A ride-on scrubber's seat is also the lid of its battery bay. This part carries the seat, covers the bay and tips forward.

Datum: the hinge axis and the machine's middle; y is measured rearward.
- Bay opening: 370 mm wide, from y 40 to 475, with its rim rounded to 11 mm, in a flat plastic deck that carries the part.
- Seat: M8 threads at x ±130, y 90 and 370, with screws from below.
- Two hinges: moving leaves lie on top, with M6 screws at y 52 and x −126, −109, 74 and 91. Fixed halves reach back to y 28.
- A seat-switch cable passes at x 0, y 105.
- The cables of the tank lid behind the seat come up out of the bay within 22 mm of the middle, at y 465 to 473.
- A gas spring pushes up with about 250 N at x 160, y 160, on a lug that is welded under the part.
- Load: driver of 1,200 N, doubled for bumps.
- The battery's top is 25 mm below, but the detergent tank's cap, 50 mm across at x 124, y 409, is only 8 mm below.
- 500 a year.

With 2.4 kN on it, the plate bridges 392 mm between the deck's flats. The seat's screws stand 66 mm inside them, so the moment is 1,200 × 66 = 79 N m per side. In 4 mm S235 that gives about 71 MPa in the middle, where the notch and the seat-switch cable's hole narrow the plate most, and the middle sinks about 3 mm, far from the battery. The detergent tank's cap is nearer, but the plate sinks only 2.1 mm at the cap's inner edge and stays about 6 mm clear. The head of the nearest seat screw passes about 7 mm in front of the cap. A flat laser-cut plate is therefore enough, without ribs or folds.

It is 430 mm wide and rests on 19 mm of flat deck on each side, which spreads the load on the plastic. The front edge stops at y 33, 5 mm behind the hinges' fixed halves. The rear edge reaches y 495, on the deck that is flat from y 486 to 505. A straight edge at y 461 would clear the lid's cables too, but it would leave a 14 mm slot open across the whole bay, where water and dropped metal can get in to the battery and its wiring. Instead, a notch 60 mm wide in the middle, in as far as y 461, passes the cables with 4 mm to spare in front of them and 8 mm on each side. Only these 60 × 14 mm of the bay stay open at the rear, and can still let in some water or a dropped screw. The seat must be tipped up before it is slid sideways off its hinges, or the notch would catch the cables.

Four 9 mm holes take the seat's screws. The hinge leaves get 8.75 mm holes for pressed-in M6 nuts, so their screws go in from above before the seat is fitted, with no loose nuts below. A 12 mm hole with a grommet passes the cable. The outer corners are rounded to 15 mm, and the notch's to 5 mm.

The model, in build123d:

```python
"""Seat plate. Here y points forward and the hinge axis is at y 585, so the brief's y is 585 minus this one; z 0 is the underside."""

import math
from build123d import *

SIDES = (-1, 1)


def grid(x, y):
    return [(i * x / 2, j * y / 2) for i in SIDES for j in SIDES]


CLINCH = {3: (4.2, 6.3, 1.5), 4: (5.4, 7.9, 2), 6: (8.75, 11, 4)}  # self-clinching nuts: hole, body, height
# the plate's outline starts with the notch for the tank lid's cables
SEAT_PLATE, SEAT_PLATE_T, SEAT_CABLE, SEAT_BOLTS = [(30, 124, 5), (30, 90, 5), (215, 90, 15), (215, 552, 15)], 4, (0, 480), [(x, 355 + y) for x, y in grid(260, 280)]
SEAT_HINGE = (585, 838)
SEAT_HINGE_X = 100
CLEAR = {3: 3.4, 4: 4.5, 5: 5.5, 6: 6.6, 8: 9, 10: 11}  # clearance holes, ISO 273 medium


def both(half):
    """An outline from its right half."""
    return [*half, *[(-x, *rest) for x, *rest in reversed(half) if x]]


def course(corners, inset=0.0, closed=True):
    """Lines and arcs through corners (x, y, radius), moved to the left by inset."""
    points, edges, last = [Vector(c[0], c[1]) for c in corners], [], None
    marks = []
    for k, corner in enumerate(corners):
        first, final = not closed and k == 0, not closed and k == len(corners) - 1
        a = (points[1] - points[0] if first else points[k] - points[k - 1]).normalized()
        b = a if final else (points[(k + 1) % len(points)] - points[k]).normalized()
        turn = math.atan2(a.cross(b).Z, a.dot(b))
        inward = Vector(-a.Y - b.Y, a.X + b.X).normalized()
        tip = points[k] + inward * (inset / math.cos(turn / 2))
        radius = corner[2] - math.copysign(1, turn) * inset if len(corner) > 2 and corner[2] and abs(turn) > 1e-9 else 0
        if radius > 1e-6:
            run = radius * math.tan(abs(turn) / 2)
            marks.append((tip - a * run, tip + inward * math.copysign(radius / math.cos(turn / 2) - radius, turn), tip + b * run))
        else:
            marks.append((tip,))
    for mark in marks + ([marks[0][:1]] if closed else []):
        if last is not None and (mark[0] - last).length > 1e-6:
            edges.append(Edge.make_line(last, mark[0]))
        if len(mark) == 3:
            edges.append(Edge.make_three_point_arc(*mark))
        last = mark[-1]
    return Wire(edges)


def outline(corners, inset=0.0):
    """A face inside corners (x, y, radius), shrunk by inset."""
    area = sum(p[0] * q[1] - q[0] * p[1] for p, q in zip(corners, [*corners[1:], corners[0]]))
    return Face(course(list(corners) if area > 0 else list(corners)[::-1], inset))


def holes(points, diameter):
    """Holes in the sketch that is being drawn."""
    with Locations(*points):
        Circle(diameter / 2, mode=Mode.SUBTRACT)


SEAT_LEAF_BOLTS = [(-26, -52), (-9, -52)]

with BuildPart() as plate:
    with BuildSketch():
        add(outline(both(SEAT_PLATE)))
        holes(SEAT_BOLTS, CLEAR[8])
        holes([(s * SEAT_HINGE_X + x, SEAT_HINGE[0] + y) for s in SIDES for x, y in SEAT_LEAF_BOLTS], CLINCH[6][0])
        holes([SEAT_CABLE], 12)
    extrude(amount=SEAT_PLATE_T)

result = plate.part
```
